This part passes through the skin and joins an implant in the thigh bone to an artificial leg. Measured down from the implant's mouth, the leg's square socket, 19.12 mm wide with 4.5 mm corners, begins at 22.5 mm and supports the part's end at 45 mm. Jaws press on its flats and must catch over a shoulder at 27 mm. Upward, the implant has a taper bore, 17 mm at the mouth and 15 mm at 28 mm depth, then a 10 mm hexagon 4.5 mm deep and an M6 thread for a long screw from below. Before the leg's release opens, 1 kN of weight parallel to the part bends it with up to 94 N m, and a fall on the bent knee with 86 N m at the mouth. In a worse one it must bend before the implant yields, at an estimated 335 N m. It touches living tissue. 300 a year.

The post has to be the weak link above the release, so its yield moment must lie between 94 and 335 N m. Soft titanium, grade 2, is kind to tissue and bends before it breaks. With a 17 mm shank and a 6.4 mm bore for the screw, the section is 473 mm3, and at 275 MPa it yields at 130 N m.

It is turned from bar. The upper 28 mm taper from 17 to 15 mm, so the screw draws them fast into the implant, and a 9.94 mm hexagon stops rotation. The head is milled 19 mm square with 4.6 mm corners, which leaves 0.06 mm a side in the socket. A 1.2 mm chamfer helps the wearer find the socket. The head ends in a 45 degree shoulder for the jaws. The shank is polished where the skin lies against it.

The model, in CadQuery:

```python
"""Post, upward from its lower end at z = 0; the implant's mouth is at z = 45. POST_Z and FIXTURE_Z are the heights of these two over the knee axis, along the post."""

import math

import cadquery as cq

POST_AF, POST_CORNER, POST_Z, POST_HEAD, POST_R, POST_LEAD, FIXTURE_Z = 19, 4.6, 153, 18, 8.5, 1.2, 198
POST_SEAT = 28
POST_TIP_R = POST_R - 1
POST_HEX = 10
POST_HEX_LENGTH = 4
POST_SHANK, POST_ROUND = FIXTURE_Z - POST_Z + POST_SEAT, 11.7
POST = [(3.2, 0), (POST_ROUND, 0), (POST_ROUND, POST_HEAD + POST_AF / 2 - POST_ROUND), (POST_R, POST_HEAD + POST_AF / 2 - POST_R), (POST_R, FIXTURE_Z - POST_Z),
        (POST_TIP_R, POST_SHANK), (5.8, POST_SHANK), (5.8, POST_SHANK + POST_HEX_LENGTH), (3.2, POST_SHANK + POST_HEX_LENGTH)]

turned = cq.Workplane("XZ").polyline(POST).close().revolve(360, (0, 0, 0), (0, 1, 0))

hex_cutter = (
    cq.Workplane("XY", origin=(0, 0, POST_SHANK))
    .circle(POST_R)
    .polygon(6, (POST_HEX - 0.06) / math.cos(math.radians(30)))
    .extrude(POST_HEX_LENGTH)
)

result = (
    cq.Workplane("XY")
    .rect(POST_AF, POST_AF)
    .extrude(POST_SHANK + POST_HEX_LENGTH)
    .edges("|Z")
    .fillet(POST_CORNER)
    .faces("<Z")
    .edges()
    .chamfer(POST_LEAD)
    .intersect(turned)
    .cut(hex_cutter)
)
```
